A robot's chassis hangs its weight on a tilting bogie through two pivot pins, and this part, 400 a year, holds one pin's bush under the bogie's plate. The pin is fixed in a 6 mm web of the chassis, 13 mm outside this part, and its axis runs level, 23 mm below the plate's underside; the pressed bush has a barrel of 26 mm diameter and 12.8 mm length and, toward that web, a 34 mm flange 11.9 mm thick, and two countersunk M6 x 25 screws come down through the 15 mm plate, 23 mm either side of the axis. With the goods badly placed the pin pulls it away from the plate with about 1.5 kN, while the bogie rocks by some 4 degrees each way.

The load pulls this lug off its plate, so the two screws work in tension. A central pull would give them 0.75 kN each, but the web's middle lies 22 mm outside their line, and the lug pries on its inner edge, 6 mm behind it. If the web doesn't keep the pin from tilting, they take 1.5 × (1 + 22/6) = 7 kN, or 3.5 kN each, which M6 screws still bear. They reach 10 mm into threads cut 14 deep, which 6061 bears easily. Standing 23 mm off the axis, the threads pass beside the bush's bore with 8 mm of metal between.

I mill it from a 12 mm thick block, 64 wide and 46 high. The bush's barrel then passes right through. The bore leaves 10 mm above and below, and 19 at each side; those two sides carry 1.5 kN on 456 mm², about 3 MPa. At worst the same 22 mm lever also bends them with 33 N m, on a section modulus of 38 × 12²/6 = 912 mm³, which adds 36: about 40 MPa in all, where 6061-T6 yields at some 240.

The lower corners are rounded to 22 mm, as nothing there carries load. The top stays square, to seat flat on the plate.

The model, in CadQuery:

```python
"""Bogie lug. Hangs under the bogie's plate, round its bush on z; the plate lies toward +y."""

import cadquery as cq

BOGIE_Z = 142
BOGIE_TOP = 180
BOGIE_T = 15
LUG_W = 64
LUG_BOLTS = 46
PLATE_T = 12
BUSH_OD = 26
PITCH = {3: 0.5, 4: 0.7, 5: 0.8, 6: 1, 8: 1.25, 10: 1.5, 12: 1.75, 16: 2}
THREAD_DEPTH = 14
SIDES = (-1, 1)


def tapped(d, depth, at):
    """A blind thread toward -y, drilled three pitches deeper, that ends in the drill's point."""
    drill = d - PITCH[d]
    drill_depth = depth + 3 * PITCH[d]
    return (
        cq.Workplane("XY", origin=at)
        .polyline([
            (0, 0),
            (d / 2, 0),
            (d / 2, -depth),
            (drill / 2, -depth),
            (drill / 2, -drill_depth),
            (0, -drill_depth - 0.3 * drill),
        ])
        .close()
        .revolve(360, (0, 0, 0), (0, 1, 0))
    )


BOGIE_UNDER = BOGIE_TOP - BOGIE_T

top = BOGIE_UNDER - BOGIE_Z

lug = (
    cq.Workplane("XY")
    .box(LUG_W, 2 * top, PLATE_T)
    .edges("|Z and <Y").fillet(22)
    .edges("|Z and >Y").fillet(1)
    .faces(">Z").workplane(origin=(0, 0, 0)).hole(BUSH_OD)
)
for end in SIDES:
    lug = lug.cut(tapped(6, THREAD_DEPTH, (end * LUG_BOLTS / 2, top, 0)))

result = lug
```
